A contact strap for two branch breakers sits directly in front of the live bar that feeds it. This part bridges the gap. Datum: the bar's middle on its front face, x across, z forward.

- The bar is 19 wide, with an M5 thread at x 0. The screw head and washer stand 4.9 high.
- The strap is 10 wide, its back at z 52. An M5 screw holds it from the front, also at x 0.
- Breakers stand on both sides beyond x ±13.5.
- Along the bar, conductors of other phases, 10 wide, stand 18 mm away to each side. Air gap at least 7 mm.
- It carries 83 A continuously.
- A screwdriver may press the strap with 80 N, 20 mm off centre.
- 6,000 a year, in air up to 72 °C.

Both screws lie on one line, one behind the other, so a straight post would need a long through-screw or threads in both ends. I bend a C from 10 × 4 mm flat copper. Its upright stands at x 9 to 13, half a millimetre inside the breakers, and top and foot reach back over the bar's middle.

The open side leaves 44 mm between top and foot, or 39 above the screw head. A bit ratchet gets in there to tighten the foot before the strap goes on. The foot has a 5.5 mm clearance hole and the top an M5 thread.

The 10 mm width keeps 8 mm to the next phase, and the section runs at 2.1 A/mm². With 80 N at 20 mm the riser is weakest at the foot's hole: 1,600 / 12 = 133 MPa, within half-hard copper. Bends have an inner radius of 4 mm, and holes follow bending.

CAD program (CadQuery, mm):

```python
"""Centre riser."""

import cadquery as cq

T = 1.5
M5_CLEAR = 5.5
PAN_AT = 2 * T
RAIL_AT = 62
PAD_T = 5
SUPPORT_H = 18
BAR_T = 5
BAR_AT = PAN_AT + PAD_T + SUPPORT_H
RISER_W = 10
RISER_T = 4
RISER_END = 7
RISER_WEB = 11
STRAP_AT = RAIL_AT + 21
RISER_H = STRAP_AT - BAR_AT - BAR_T

web_in = RISER_WEB - RISER_T / 2
web_out = RISER_WEB + RISER_T / 2

riser = (
    cq.Workplane("XZ")
    .polyline(
        [
            (-RISER_END, 0),
            (web_out, 0),
            (web_out, RISER_H),
            (-RISER_END, RISER_H),
            (-RISER_END, RISER_H - RISER_T),
            (web_in, RISER_H - RISER_T),
            (web_in, RISER_T),
            (-RISER_END, RISER_T),
        ]
    )
    .close()
    .extrude(RISER_W / 2, both=True)
    # bends, inside and outside
    .edges("|Y").edges(">>X[-2]").fillet(RISER_T)
    .edges("|Y").edges(">X").fillet(2 * RISER_T)
)
riser = riser.faces("<Z").workplane(origin=(0, 0, 0)).hole(M5_CLEAR, RISER_T)
# M5 for the strap's screw
riser = riser.faces(">Z").workplane(origin=(0, 0, RISER_H)).hole(5, RISER_T)

result = riser
```
